- Locks a combat robot's drum while the robot is carried and switched on. The driver pulls it last, by hand.
- Datum: the outer face of the left cheek, positive inward.
- Cheek: 6 mm thick, with a 4 mm hole.
- Drum: its end face is at 7 mm. A 2.8 mm hole there, 4 mm deep, lines up with the cheek's hole, 14 mm from the drum's axis.
- Outside, 5.5 mm is free before the robot breaks its class's size limit.
- Motor torque if the throttle slips: 12 mN m.
- It must not shake out when the robot is tipped or dropped into the arena.
- Five a year, plus some for those that get lost.

The force is small, 12 N mm / 14 mm = 0.9 N, so the pin is shaped by fit and fingers. It is turned from aluminium 6061 in one set-up, point outward, and parted off.

A 2.5 mm nose, 4.5 mm long, crosses the gap and enters the drum by 3.5 mm. The shank is 3.9 mm in the 4 mm hole and as long as the cheek is thick, so the pin hardly tilts.

A groove in the middle of the shank takes an O-ring of 1 mm cord. It measures 4.5 mm over the ring and is squeezed in the 4 mm hole, which keeps the pin in until it is pulled.

A 5 mm neck stops against the cheek and holds the 8 mm head 3.5 mm clear, so that fingernails get behind it. Neck and head together stand out 5 mm, within the 5.5 allowed.

The part in CadQuery (millimetres):

```python
"""Lock pin."""

import cadquery as cq

CHEEK_Y = 40.5
CHEEK_T = 4
PANEL_T, PANEL_INSETS = 1, (2, 3)
PANEL_Y = CHEEK_Y + CHEEK_T + PANEL_T * len(PANEL_INSETS)
LEAD_IN = 0.3
SLIP_PLAY = 0.1
PIN_NOSE_D, PIN_NOSE_L, PIN_D, PIN_NECK_D, PIN_NECK_L, PIN_HEAD_D, PIN_HEAD_T = 2.5, 4.5, 4, 5, 3.5, 8, 1.5
PIN_RING_D = 2.5
PIN_GROOVE_W = 1.5
PIN_SHANK_L = PANEL_Y - CHEEK_Y
PIN_GROOVE_Z = PIN_NOSE_L + PIN_SHANK_L / 2


def pin_profile():
    """The lock pin as (diameter, z), from its point."""
    shank_d, neck, head = PIN_D - SLIP_PLAY, PIN_NOSE_L + PIN_SHANK_L, PIN_NOSE_L + PIN_SHANK_L + PIN_NECK_L
    return [(PIN_NOSE_D - 2 * LEAD_IN, 0), (PIN_NOSE_D, LEAD_IN), (PIN_NOSE_D, PIN_NOSE_L), (shank_d - 2 * LEAD_IN, PIN_NOSE_L), (shank_d, PIN_NOSE_L + LEAD_IN),
            (shank_d, neck), (PIN_NECK_D, neck), (PIN_NECK_D, head), (PIN_HEAD_D - 2 * LEAD_IN, head), (PIN_HEAD_D, head + LEAD_IN), (PIN_HEAD_D, head + PIN_HEAD_T)]


profile = [(diameter / 2, z) for diameter, z in pin_profile()]
groove = (
    cq.Workplane("XY", origin=(0, 0, PIN_GROOVE_Z - PIN_GROOVE_W / 2))
    .circle(PIN_D)
    .circle(PIN_RING_D / 2)
    .extrude(PIN_GROOVE_W)
)
pin = (
    cq.Workplane("XZ")
    .polyline([(0, 0), *profile, (0, profile[-1][1])])
    .close()
    .revolve(360, (0, 0), (0, 1))
    .cut(groove)
)

result = pin
```
